Four push keys on a mower's outdoor control panel need a cover that keeps rain out and still lets a finger work them. The cover lies in a recess 48.4 x 70.4 mm, 0.5 mm deep, with 4.2 mm corners. From the recess's centre, 16 mm holes for the keys lie at (±11, 2) and (±11, 21), and the 14 mm head of a power switch, which bears on the recess's floor, lies at (0, -17). The key tops stand 0.25 mm below that floor and close at about 3 N. Yearly need: 10,000.

The adhesive tape lifts the film 0.05 mm off the recess's floor, so the film must bend 0.3 mm over a 16 mm hole before it even touches a key, and that should add little to the key's own 3 N. Thickness settles this, as bending stiffness grows with its cube.

PET film of 0.15 mm, at a modulus of 4,000 MPa, has a plate stiffness of 4,000 × 0.15³ / 10.3 = 1.3 N mm. Bending it 0.3 mm at the middle of an 8 mm radius takes 0.3 × 16π × 1.3 / 64, about 0.31 N. As 0.3 mm is more than the film's thickness, the film also stretches, which multiplies the force by 1 + 0.44 × (0.3 / 0.15)² = 2.8, to about 0.85 N, just over a quarter of the key's own. Film that filled the 0.5 mm recess above the tape would be 27 times as stiff in bending and need about 10 N.

While the key travels, the film stretches on. A travel of 0.25 mm, usual for such keys, brings the film's share to about 4 N and the whole press to about 7 N, which a finger still manages.

The outline is 48 x 70 mm with 4 mm corners, which leaves 0.2 mm all round for laying it in. A 15 mm hole clears the switch's head by 0.5 mm, so the switch seals on the panel and not on the film. Between this hole and the nearest key hole, 6.5 mm remains for the adhesive.

The adhesive must stay off the four key holes, or the film sticks to the keys. So 16 mm windows are punched in the adhesive tape, an acrylic one of 0.05 mm, before it is laminated to the film; then one stroke of a steel-rule die cuts outline and hole. The film is a UV-stabilised grade, as plain PET turns brittle in the sun.

The model, in CadQuery, has the film and the adhesive tape with its four windows in one solid:

```python
"""Key foil, film and adhesive tape in one. The recess's centre lies at (0, 51), and the tape's underside on z = 0."""

import cadquery as cq

FOIL_W = 48
FOIL_L = 70
FOIL_X = 69
FOIL_Y = 51
KEY_FOIL_T = 0.15  # PET film, UV-stabilised grade
TAPE_T = 0.05  # acrylic adhesive tape under the film
KEYS = [(x, y) for x in (-11, 11) for y in (53, 72)]
KEY_HOLE_D = 16
POWER_AT = (-FOIL_X, 34)
POWER_HEAD_D = 14


foil = (
    cq.Workplane("XY")
    .center(0, FOIL_Y)
    .rect(FOIL_W, FOIL_L)
    .extrude(TAPE_T + KEY_FOIL_T)
    .edges("|Z")
    .fillet(4)
)
power_hole = (
    cq.Workplane("XY")
    .center(0, POWER_AT[1])
    .circle((POWER_HEAD_D + 1) / 2)
    .extrude(TAPE_T + KEY_FOIL_T)
)
# the tape's windows keep the adhesive off the keys
windows = cq.Workplane("XY").pushPoints(KEYS).circle(KEY_HOLE_D / 2).extrude(TAPE_T)

result = foil.cut(power_hole).cut(windows)
```
